The tool flange of a robot wrist turns in a crossed roller bearing whose outer ring is split. Something must clamp that ring, and carry the seal in front of it.

Datum: the wrist head's front face, forward positive. The outer ring is 106 mm across and stands 2.0 mm proud. It may be touched only outside 101 mm. The flange is 100 mm across from 2.6 to 15. Tools slip over it back to 11 and may be 112 mm across there; wider parts of them stay ahead of 15. The seal is 100 × 110 × 5.

The head is 128 mm square with small ears at the corners: one quarter of its outline has its corners at (64, ±19), (53.5, 40), (58, 58) and (40, 53.5), rounded to radii of 50, 6, 8 and 6 mm. It has twelve M3 threads on a 122 mm circle, the first at 15°. Tilting moment reaches 85 N m. Coolant hits this face. 1,500 a year.

The screws must load the bearing, not the head. The back has a recess 106 mm across and 1.9 mm deep, over a ring that stands 2.0 proud. That leaves 0.1 mm under the piece, so all the clamping goes into the split ring. Left dry, this gap would let coolant in to the bearing: at assembly the joint face is bedded in liquid gasket, kept off the ring, and the screws are set in sealing compound. The 101.5 mm bore keeps off the inner ring and clears the flange by 0.75 mm.

Twelve screws press the ring evenly. At 85 N m the worst one sees 4 × 85 / (12 × 0.122) = 230 N, little for an M3.

From the back come the bore, then the 110 mm seal seat from 5.5 to 10.5, then a recess of 113 mm that lets tools reach over the flange. The front ends at 14, behind the wider tool parts. Counterbores 4 mm deep sink the screw heads.

The outline copies the head. With its close, concentric seats it is milled from 6061 plate, then painted.

CAD program (build123d, mm):

```python
"""Wrist face ring. x points forward; the head's front face, the brief's datum, lies at x = 80."""

import math
from typing import NamedTuple
from build123d import *

FLANGE_X = 100
NIP = 0.2  # twice the gap left under this piece, so that the screws load the bearing ring
PITCHES = {3: 0.5, 4: 0.7, 5: 0.8, 6: 1, 8: 1.25, 10: 1.5, 12: 1.75, 9.73: 0.907, 16.66: 1.337}
CLEAR = {3: 3.4, 4: 4.5, 5: 5.5, 6: 6.6, 8: 9, 10: 11, 12: 13.5}
CUT = Mode.SUBTRACT


def spot(way, level, u=0, v=0):
    """The point at a level along an axis; u, v are (x, y) across Z, (x, z) across Y and (y, z) across X."""
    return Vector({"X": (level, u, v), "Y": (u, level, v), "Z": (u, v, level)}[way[-1]])


def sense(way):
    return -1 if way[0] == "-" else 1


def toward(way):
    return spot(way, sense(way))


def seated(way, level, u=0, v=0):
    """A place whose z points along way."""
    return Plane(spot(way, level, u, v), x_dir=spot(way, 0, 1), z_dir=toward(way)).location


def polar(r, angle, centre=(0, 0)):
    return centre[0] + r * math.cos(math.radians(angle)), centre[1] + r * math.sin(math.radians(angle))


def ring(d, count, start=0, centre=(0, 0)):
    return [polar(d / 2, start + 360 * k / count, centre) for k in range(count)]


def fourfold(corners):
    """An outline from its first quarter."""
    return [(u * c - v * s, u * s + v * c, r) for c, s in ((1, 0), (0, 1), (-1, 0), (0, -1)) for u, v, r in corners]


class Round(NamedTuple):
    """An arc of an outline, given by its centre."""
    u: float
    v: float
    r: float


def bends(corners, inset=0):
    """Start, middle and end of each arc of an anticlockwise outline of corners (u, v, radius) and Rounds."""
    nodes = [(complex(*c[:2]), c.r if isinstance(c, Round) else 0) for c in corners]
    lines = []
    for (a, ra), (b, rb) in zip(nodes, nodes[1:] + nodes[:1]):
        lean = math.asin((ra - rb) / abs(b - a))
        heading = (b - a) / abs(b - a) * complex(math.cos(lean), math.sin(lean))
        lines.append((a - 1j * heading * (ra - inset), heading))
    arcs = []
    for corner, (p, into), (q, out) in zip(corners, lines[-1:] + lines, lines):
        swing = math.atan2((out / into).imag, (out / into).real)
        if isinstance(corner, Round):
            swing, r, centre = swing % math.tau, corner.r - inset, complex(*corner[:2])
        else:
            side = math.copysign(1, swing)
            r = side * max(corner[2] - side * inset, 1) if corner[2] else 0
            tip = p + into * ((q - p) / out).imag / (into / out).imag
            centre = tip - into * r * math.tan(swing / 2) + 1j * into * r
        arcs.append([centre - 1j * into * r * complex(math.cos(t), math.sin(t)) for t in (0, swing / 2, swing)])
    return [[(p.real, p.imag) for p in arc] for arc in arcs]


def outline(axis, level, corners, inset=0):
    arcs = [[spot(axis, level, *p) for p in arc] for arc in bends(corners, inset)]
    edges = []
    for arc, following in zip(arcs, arcs[1:] + arcs[:1]):
        if (arc[0] - arc[2]).length > 1e-6:
            edges.append(Edge.make_three_point_arc(*arc))
        if (arc[2] - following[0]).length > 1e-6:
            edges.append(Edge.make_line(arc[2], following[0]))
    return Face(Wire(edges))


def prism(axis, corners, start, end, mode=Mode.ADD, inset=0):
    extrude(outline(axis, start, corners, inset), amount=abs(end - start), dir=spot(axis, end - start).normalized(), mode=mode)


class Holes(NamedTuple):
    """Like holes in a face that looks along way. kind: drill, tap or ream; head: a counterbore's diameter and depth."""
    name: str
    way: str
    level: float
    spots: list
    d: float
    depth: float
    kind: str = "drill"
    head: tuple = ()

    @property
    def drill(self):
        """Diameter and full depth of the drill that goes first."""
        if self.kind == "tap":
            return round(self.d - PITCHES[self.d] + 0.01, 1), self.depth + 2 * PITCHES[self.d]
        return (self.d - 0.2, self.depth + 1) if self.kind == "ream" else (self.d, self.depth)

    def places(self, lift=0):
        return [seated(self.way, self.level + sense(self.way) * lift, *s) for s in self.spots]

    def cutters(self):
        d, deep = self.drill
        steps = [(self.head[0] / 2, 0), (self.head[0] / 2, -self.head[1]), (self.d / 2, -self.head[1])] if self.head else [(self.d / 2, 0)]
        steps += [(self.d / 2, -self.depth), (d / 2, -self.depth)] if d < self.d else []
        steps += [(d / 2, -deep), (0, -deep - d / 2 * math.tan(math.radians(20))), (0, 0)]
        tool = Solid.revolve(Face(Wire.make_polygon([(r, 0, h) for r, h in steps])), 360, Axis.Z)
        return [place * tool for place in self.places()]


class Seat(NamedTuple):
    """A milled round seat from its mouth down to its floor, with a lead-in, and perhaps a spigot left standing in it."""
    name: str
    way: str
    mouth: float
    floor: float
    d: float
    centre: tuple = (0, 0)
    lead: float = 0
    spigot: float = 0

    def cutters(self):
        r, deep, inner = self.d / 2, abs(self.mouth - self.floor), self.spigot / 2
        wall = [(r, deep - self.lead), (r + self.lead, deep)] if self.lead and not inner else [(r, deep)]
        core = [(inner - self.lead, deep), (inner, deep - self.lead)] if self.lead and inner else [(inner, deep)]
        section = Face(Wire.make_polygon([(a, 0, h) for a, h in [(inner, 0), (r, 0), *wall, *core]]))
        return [seated(self.way, self.floor, *self.centre) * Solid.revolve(section, 360, Axis.Z)]


def machine(*features):
    for feature in features:
        add(feature.cutters(), mode=CUT)


FACE_SEAL = (100, 110, 5)
WRIST_HALF = 64
HEAD_FACE = 80
WRIST_FACE = fourfold([(WRIST_HALF, -19, 50), (WRIST_HALF, 19, 50), (53.5, 40, 6), (58, 58, 8), (40, 53.5, 6)])
TWIST_BEARING = (90, 106, 8)
TWIST_SEAT_X = 74
TWIST_ROOM = 101
FACE_RING_SCREWS = Holes("face ring screws", "+X", HEAD_FACE, ring(122, 12, 15), 3, 7.5, "tap")  # evenly and close round the split outer ring
FACE_RING_X, FACE_SEAL_X, FACE_RING_BACK = FLANGE_X - 6, 85.5, HEAD_FACE + NIP / 2
FACE_RING_FRONT = [Seat("recess round the flange", "+X", FACE_RING_X, FACE_SEAL_X + FACE_SEAL[2], 113),
                   Seat("seal seat", "+X", FACE_SEAL_X + FACE_SEAL[2], FACE_SEAL_X, FACE_SEAL[1], lead=0.5),
                   Seat("bore", "+X", FACE_SEAL_X, HEAD_FACE - 0.5, TWIST_ROOM + 0.5)]
FACE_RING_HOLES = Holes("screws", "+X", FACE_RING_X, FACE_RING_SCREWS.spots, CLEAR[3], 15.5, head=(6, 4))
FACE_RING_PILOT = Seat("pilot on the bearing", "-X", FACE_RING_BACK, TWIST_SEAT_X + TWIST_BEARING[2], TWIST_BEARING[1], lead=0.3)

with BuildPart() as face_ring:
    prism("X", WRIST_FACE, FACE_RING_BACK, FACE_RING_X)
    machine(*FACE_RING_FRONT, FACE_RING_HOLES, FACE_RING_PILOT)

result = face_ring.part
```
